One shaft design has to serve five rotating joints in a robot's arms and neck: 200 a year. Measure from the face of the yoke that it turns, along the axis.

- Two 6805 bearings (25 x 37 x 7) with a 3 mm spacer between them fill z 8.2 to 25.2; a loose ring fills the space before them.
- A servo horn of 25 diameter meets the shaft at z 34. Horn and yoke both have four M3 positions on a 19 circle, and between them two 3 mm holes for locating pins. The M3 screws run from yoke to horn.
- A cable with a plug of 10.2 x 5.2 enters at the yoke and leaves sideways between bearings and servo.
- The housing's bore is 33. A fixed 4 mm pin at z 31 reaches in to radius 13.5 and must stop the shaft 95° either way from the middle. The neck has two such pins, 30° either side of the middle, which stop it at 65°.

Torque reaches 11.8 N m at stall, and so does bending when the next joint stalls.

The plug decides the bore: 12.5 passes it. That leaves a wall of about 6 mm under a 25.01 bearing seat, enough for the screws and pins on the 19 circle. I turn the shaft from 6061-T6, then mill and drill it.

A 28 collar at z 25.2 backs the inner rings, so the long screws clamp yoke, rings and shaft against the horn. Torque goes through pins, not friction: at each end a 2.98 seat takes a round dowel, and a 3.48 seat opposite takes a diamond pin that allows for error in the holes' distance. Each carries about 620 N at stall.

A 6 mm slot from z 23.2 to the servo end lets the plug out, but only while the servo is off: between bearing and horn 8.8 of its length stays free, and the plug needs 10.2. So the cable goes through before the servo is fitted.

For the stop, two dogs, 6 wide and 6 high, stand out to 32 diameter, with faces that lie along the pin at ±95°. At stall the pin presses with about 800 N, which bends a dog's root by some 50 MPa.

The part in FreeCAD (millimetres):

```python
"""Joint shaft."""

import math
import FreeCAD as App
import Part
from FreeCAD import Vector

RANGES = {"swing": (-30, 150), "lift": (7, 117), "twist": (-90, 90), "elbow": (0, 110), "wrist": (-20, 100), "finger": (0, 80), "turn": (-60, 60), "nod": (-15, 15)}  # an arm hangs 7 out from the hip
SIDES = {1: "left", -1: "right"}
BEAM_T = 4
HORN_D = 25
HORN_T = 4
HORN_PCD = 19
BEARING, SPACER_L, BEARING_FLOAT = (25, 37, 7), 3, 0.2  # 6805; the outer rings find their own place in the seat, so that no screw loads the balls
MOUNT_GAP = 4
MOUNT_T = BEAM_T
HOUSING_L = 30
HOUSING_Z = MOUNT_GAP + MOUNT_T
SEAT_L = 2 * (BEARING[2] + BEARING_FLOAT) + SPACER_L
SHAFT_D = BEARING[0] + 0.01
SHAFT_STEP = HOUSING_Z + SEAT_L - BEARING_FLOAT
SHAFT_HOLE = 3.4
SHAFT_L, SHAFT_BORE, SHAFT_COLLAR, SHAFT_SLOT = HOUSING_Z + HOUSING_L - HORN_T, 12.5, 28, 6  # an XT30 plug, 10.2 x 5.2, passes the bore, and the slot while the servo is off
DOG_D, DOG_W, DOG_H, DOG_R, DOG_CUT, OVERRUN = 32, 6, 6, 1.5, 6.5, 5  # two dogs on a shaft meet a pin in its housing just past each end of the range
DOG_ANGLE = RANGES["twist"][1] + OVERRUN
STOP_PIN = (4, 16)
DOWEL_SEAT = (2.98, 7)
DOWELS = [(0, s * HORN_PCD / 2) for s in SIDES]
DIAMOND_SEAT = 3.48
PIN_SEATS = list(zip((DOWEL_SEAT[0], DIAMOND_SEAT), DOWELS))
HORN_SCREWS = [(s * HORN_PCD / 2 * math.sqrt(0.5), t * HORN_PCD / 2 * math.sqrt(0.5)) for s in SIDES for t in SIDES]


def holes(d, spots, z=(-100, 100)):
    return [Part.makeCylinder(d / 2, z[1] - z[0], Vector(x, y, z[0])) for x, y in spots]


def arc(centre, a, b):
    """The shorter arc from point a to point b."""
    way = (a - centre) + (b - centre)
    return Part.Arc(a, centre + way * ((a - centre).Length / way.Length), b).toShape()


def dog_outline(corner=DOG_R):
    """A joint shaft's servo end: each dog's face lies along the stop pin, and its back is rounded for the cable."""
    turn = App.Rotation(Vector(0, 0, 1), DOG_ANGLE)
    root, tip = HORN_D / 2, DOG_D / 2
    front, back = STOP_PIN[0] / 2, STOP_PIN[0] / 2 + DOG_W

    def spot(radius, y):
        """The point of a dog at this radius and this far to its side."""
        return Vector(math.sqrt(radius**2 - y**2), y, 0)

    # centres of the rounded corners
    front_root = spot(root + corner, front - corner)
    back_tip = spot(tip - DOG_R, back - DOG_R)
    back_root = spot(root + corner, back + corner)

    points = [
        front_root * (root / (root + corner)),
        Vector(front_root.x, front, 0),
        spot(tip, front),
        back_tip * (tip / (tip - DOG_R)),
        Vector(back_tip.x, back, 0),
        Vector(back_root.x, back, 0),
        back_root * (root / (root + corner)),
    ]
    p = [turn.multVec(point) for point in points]
    dog = [
        arc(turn.multVec(front_root), p[0], p[1]),
        Part.LineSegment(p[1], p[2]).toShape(),
        arc(Vector(0, 0, 0), p[2], p[3]),
        arc(turn.multVec(back_tip), p[3], p[4]),
        Part.LineSegment(p[4], p[5]).toShape(),
        arc(turn.multVec(back_root), p[5], p[6]),
    ]
    other = [edge.mirror(Vector(0, 0, 0), Vector(0, 1, 0)) for edge in reversed(dog)]
    left = Part.Arc(p[6], Vector(-root, 0, 0), Vector(p[6].x, -p[6].y, 0)).toShape()
    right = Part.Arc(Vector(p[0].x, -p[0].y, 0), Vector(root, 0, 0), p[0]).toShape()
    return Part.Face(Part.Wire(dog + [left] + other + [right]))


r, collar, step, head, dogs = SHAFT_D / 2, SHAFT_COLLAR / 2, SHAFT_STEP, SHAFT_L - DOG_H, dog_outline()
profile = [(SHAFT_BORE / 2, 0), (r - 0.5, 0), (r, 0.5), (r, step), (collar, step), (collar, head), (DOG_D / 2, head), (DOG_D / 2, SHAFT_L), (SHAFT_BORE / 2, SHAFT_L), (SHAFT_BORE / 2, 0)]
shaft = Part.Face(Part.makePolygon([Vector(x, 0, z) for x, z in profile])).revolve(Vector(0, 0, 0), Vector(0, 0, 1), 360)

dogs.translate(Vector(0, 0, SHAFT_L - DOG_CUT))
around = Part.makeCylinder(DOG_D, DOG_CUT, Vector(0, 0, SHAFT_L - DOG_CUT)).cut(dogs.extrude(Vector(0, 0, DOG_CUT)))
shaft = shaft.cut(around).removeSplitter()

cuts = holes(SHAFT_HOLE, HORN_SCREWS)
for d, at in PIN_SEATS:
    cuts += holes(d, [at], (0, DOWEL_SEAT[1])) + holes(d, [at], (SHAFT_L - DOWEL_SEAT[1], SHAFT_L))
cuts.append(Part.makeBox(20, SHAFT_SLOT, 50 - (step - 2), Vector(-20, -SHAFT_SLOT / 2, step - 2)))  # the cable's way out
shaft = shaft.cut(cuts).removeSplitter()

result = shaft
Part.show(result)
```
